We need the light cover for the left side of a pool robot's nose. It closes five slanted windows in a 3 mm shell and holds the light board behind them.

Measure x from the robot's centre plane and z from the floor. Each window is 14 mm wide and runs from z = 171.5 to 180.5, its top leaning 6.4 mm toward the centre. The outermost one's lower outer corner is at x = 123; the others follow every 16.3 mm inward. The shell is bowed and falls back 6.6 mm from the inner end of the row to the outer. It also leans back, by about 4.5 mm over the windows' height. Round the row, to 1.8 mm beyond the windows, its face is sunk 0.5 mm, which leaves a wall of 2.5 mm there.

The board is flat, 90 x 14 x 1.6 mm, centred at x = 80, z = 176. Its five LEDs face forward, about 20 mm behind the shell's outer face. Resin is poured in behind it and must not run in front of the LEDs.

It works 3 m under water and in sun. 30,000 a year.

The part has to pass light, fill five windows nearly flush with the shell and serve as the potting mould for the board. Blue polycarbonate, in a UV-stabilised grade for the sun, does this in one injection moulding, parted at the open rear.

The rear is a trough, 94 x 18 mm outside with 1.6 mm walls, which takes the board with about 0.3 mm round it. The board lands on a ledge that runs all the way round and overlaps it by about 1.7 mm. Bonded there, it closes the space in front, so resin poured in behind stays behind. The trough goes on 6 mm past the board's front face, which leaves 4.4 mm for resin.

Ahead of the ledge a narrower hood follows the inside of the bowed shell, 0.1 mm clear of it. Adhesive in that gap holds the lens in the shell and seals the windows. Five pads rise from the hood into the windows with 0.1 to 0.25 mm a side and end 0.2 mm below the shell's surface, which is 0.3 mm proud of the sunk face round the windows. They are hollow, with walls of about 1.5 mm, because solid pads would sink as they cool.

The model, in CadQuery:

```python
"""Left lens. Five pads that fill the windows, on a trough. The light board is bonded to a ledge all round it, and keeps the potting out of the room before it.
x and z are measured as in the brief; y runs rearward from the robot's front axle, which lies 17 mm behind the board's front face."""

import math
import cadquery as cq

WALL = 3
DRAFT, FINE = 1, 0.6  # degrees; FINE on the pads and their hollows
NOSE_BOW = 9 / 137**2  # the nose falls back by this times x squared
CREASE_Z = 163
DECK_Z = 235
DECK_SLOPE = 0.163
CREASE = (-46, 137, (160, -12), (174, 8), 174, 42, 275, (174, 330), (125, 385), (70, 389), 393)
CHEEK = (-24, 137, (154, 6), (165, 24), 165, 54, 277, (165, 333), (124, 383), (69, 387), 390)
SHOULDER = (14, 136, (145, 33), (150, 48), 150, 70, 280, (150, 335), (120, 380), (68, 383), 386)
LIGHT_X, LIGHT_Z, LIGHT_W, LIGHT_PITCH, LIGHT_SLANT, LIGHTS = 123, (171.5, 180.5), 14, 16.3, 6.4, 5
LIGHT_BOARD_Y = -17
TROUGH_R, WINDOW_R = 3, 0.8


def slope(degrees):
    return math.tan(math.radians(degrees))


def oblong(x0, x1, y0, y1):
    return [(x0, y0), (x1, y0), (x1, y1), (x0, y1)]


def flipped(corners):
    return [(-x, y) for x, y in reversed(corners)]


def grown(corners, by):
    """The corners (x, y) of a counter-clockwise outline whose sides move outward."""
    spots = [cq.Vector(x, y) for x, y in corners]
    out = []
    for k, spot in enumerate(spots):
        a, b = (spot - spots[k - 1]).normalized(), (spots[(k + 1) % len(spots)] - spot).normalized()
        reach = by / (1 + a.dot(b))
        out.append((spot.x + (a.y + b.y) * reach, spot.y - (a.x + b.x) * reach))
    return out


def contour(path, corners, radius, grow=0):
    """A closed wire of lines and corner arcs."""
    spots = [cq.Vector(x, y) for x, y in grown(corners, grow)]
    r = max(radius + grow, 0.3)
    for k, spot in enumerate(spots):
        a, b = (spots[k - 1] - spot).normalized(), (spots[(k + 1) % len(spots)] - spot).normalized()
        half = a.getAngle(b) / 2
        reach = r / math.tan(half)
        start, end = spot + a * reach, spot + b * reach
        middle = spot + (a + b).normalized() * (r / math.sin(half) - r)
        path = path.lineTo(start.x, start.y) if k else path.moveTo(start.x, start.y)
        path = path.threePointArc(middle, end)
    return path.close()


def prism(corners, radius, z0, z1, draft=DRAFT, grow=0):
    """The outline, extruded forward from y = -z0 to y = -z1 and narrowing on its way."""
    path = contour(cq.Workplane("XZ", origin=(0, -z0, 0)), corners, radius, grow)
    path = path.copyWorkplane(cq.Workplane("XZ", origin=(0, -z1, 0)))
    return contour(path, corners, radius, grow - (z1 - z0) * slope(draft)).loft(ruled=True)


def deck_z(y):
    return DECK_Z - DECK_SLOPE * y


def hull_wire(line, height, inset=0):
    """A line round the hull at height(y)."""
    nose, corner, c1, c2, side, start, end, c3, c4, tail, tail_y = line
    sag = NOSE_BOW * corner**2
    half = [(corner, nose + sag), c1, c2, (side, start), (side, end), c3, c4, tail]
    net = grown([(0, nose - sag), *half, (0, tail_y), *flipped(half)], -inset)
    net = [cq.Vector(x, y, height(y)) for x, y in net]
    runs = [(17, 0, 1), (1, 2, 3, 4), (4, 5), (5, 6, 7, 8), (8, 9, 10), (10, 11, 12, 13), (13, 14), (14, 15, 16, 17)]
    return cq.Wire.assembleEdges([cq.Edge.makeBezier([net[k] for k in run]) for run in runs])


def upper_body(wall):
    """What lies a wall's thickness within the upper shell's outside."""
    drop = 1
    return cq.Solid.makeLoft([
        hull_wire(CREASE, lambda y: CREASE_Z - drop, 1.08 * wall - 0.3 * drop),
        hull_wire(CHEEK, lambda y: (CREASE_Z + deck_z(y) - wall) / 2, 0.89 * wall),
        hull_wire(SHOULDER, lambda y: deck_z(y) - wall, 0.45 * wall),
    ])


def light_windows():
    """The five slanted windows of one light bar, as (x, z)."""
    low, high = LIGHT_Z
    return [[(at - LIGHT_W, low), (at, low), (at - LIGHT_SLANT, high), (at - LIGHT_SLANT - LIGHT_W, high)]
            for at in (LIGHT_X - k * LIGHT_PITCH for k in range(LIGHTS))]


ledge, wall, step = -LIGHT_BOARD_Y, 1.6, 2.1
mouth = ledge - 6
trough = oblong(LIGHT_X - 90, LIGHT_X + 4, LIGHT_Z[0] - 4.5, LIGHT_Z[1] + 4.5)

lens = prism(trough, TROUGH_R, mouth, ledge + wall)
lens = lens.union(prism(trough, TROUGH_R, ledge, 50, grow=-step).intersect(upper_body(WALL + 0.1)))
pad_front = upper_body(0.2)
for window in light_windows():
    lens = lens.union(prism(window, WINDOW_R, 22, 50, FINE, -0.05).intersect(pad_front))

lens = lens.cut(prism(trough, TROUGH_R, mouth, ledge, grow=-wall))
lens = lens.cut(prism(trough, TROUGH_R, ledge, 50, grow=-step - wall).intersect(upper_body(WALL + 1.4)))
hollow_front = upper_body(1.7)
for window in light_windows():
    lens = lens.cut(prism(window, WINDOW_R, 22, 50, FINE, -1.5).intersect(hollow_front))

result = lens
```
